Two robot arms roll on a guide rail along the top of a steel tube. The tube is as drawn, neither straight nor flat enough for the rail. Design what lies between them.

All positions are from the rail's mid-length and axis.

- Tube: 50.8 mm wide, with top corners of radius 6.35, longer than the rail.
- Rail: 20 wide and 1,320 long, with 22 M5 screws every 60 mm, the outermost at ±630. They reach 7 mm below its foot.
- The rail's foot must lie 7.5 mm above the tube, and one flank needs a straight edge to be set against.
- The blocks, 44 wide, run 4.6 mm above the rail's foot, and press or pull on the rail with up to 2 kN.
- 300 a year; the tube is weldable mild steel. The mill can cut 1,280 mm in one setting.

The part turns a rough tube into an accurate bed, so it needs a material that can be welded on and then ground. S235 flat bar does both. It is milled, welded to the tube, and tapped and ground after that, when the heat can no longer move it.

The width is 25.4 mm. The tube's flat top measures 38.1 between its corner radii, which leaves 6.35 on each side for a weld. The length of 1,280 is all that the mill can cut. It takes in all 22 screws, with 10 mm beyond the last; the rail runs on 20 mm past each end.

The seat is 7.5 thick and tapped through, with drill and tap running on into the tube's wall, so each M5 screw has 7 mm of thread, 1.4 times its diameter. Along one side a lip, 2.7 wide and 2.5 high, gives the rail its straight edge and stays 2.1 below the blocks.

CAD program (build123d, mm):

```python
"""Left seat, drawn in its place on the machine: the rail runs along y, with its axis at x = -146 and its mid-length at y = -685; the tube's top is at z = 101.6."""

from collections import namedtuple
from build123d import *

DOWN = (0, 0, -1)
Screws = namedtuple("Screws", "d length way at kind", defaults=["Screw"])
Guide = namedtuple("Guide", "w h screw head sink top gap block_w block_l along across thread deep pitch")
GUIDE_20 = Guide(20, 17.5, 5, 9.5, 8.5, 30, 4.6, 44, 77.5, 36, 32, 5, 6, 60)
SEAT_T = 7.5
SHOULDER_H = 2.5
CROSS_X = 146
CROSS_H = 101.6
CROSS_RAIL_L = 1320
CROSS_RAIL_Y = -685
LEFT_SEAT_W = 25.4
CROSS_SEAT_L = 1280  # the mill's travel less a cutter
CROSS_SEAT_Y = [CROSS_RAIL_Y + s * CROSS_SEAT_L / 2 for s in (-1, 1)]


def spot(place, point):
    return (place * Pos(point)).position


def heading(place, way):
    return spot(place, way) - place.position


def facing(point, way):
    """A place at the point whose z runs along the way."""
    return Location(Plane(origin=point, z_dir=way))


def at(places, screws):
    """The same screws at other places."""
    places = places if isinstance(places, list) else [places]
    return screws._replace(way=tuple(heading(places[0], screws.way)), at=[tuple(spot(place, p)) for place in places for p in screws.at])


def rail_screws(guide, length):
    count = length // guide.pitch
    return Screws(guide.screw, 20 if guide.screw == 6 else 16, DOWN, [(guide.pitch * (k - (count - 1) / 2), 0, guide.h - guide.sink) for k in range(count)])


CROSS_RAIL_AT = [Pos(s * CROSS_X, CROSS_RAIL_Y, CROSS_H + SEAT_T) * Rot(0, 0, 90) for s in (-1, 1)]


def block(x0, x1, y0, y1, z0, z1, mode=Mode.ADD):
    with Locations(((x0 + x1) / 2, (y0 + y1) / 2, (z0 + z1) / 2)):
        Box(abs(x1 - x0), abs(y1 - y0), abs(z1 - z0), mode=mode)


def bore(points, way, d, depth, start=0, mode=Mode.SUBTRACT):
    with Locations(*[facing(Vector(p) + Vector(way) * start, way) for p in points]):
        Cylinder(d / 2, depth - start, align=(Align.CENTER, Align.CENTER, Align.MIN), mode=mode)


def tap_through(*sets):
    for screws in sets:
        bore(screws.at, screws.way, screws.d, screws.length + 12)


with BuildPart() as seat:
    block(-CROSS_X - LEFT_SEAT_W / 2, LEFT_SEAT_W / 2 - CROSS_X, *CROSS_SEAT_Y, CROSS_H, CROSS_H + SEAT_T)
    block(GUIDE_20.w / 2 - CROSS_X, LEFT_SEAT_W / 2 - CROSS_X, *CROSS_SEAT_Y, CROSS_H, CROSS_H + SEAT_T + SHOULDER_H)
    tap_through(at(CROSS_RAIL_AT[0], rail_screws(GUIDE_20, CROSS_RAIL_L)))

result = seat.part
```
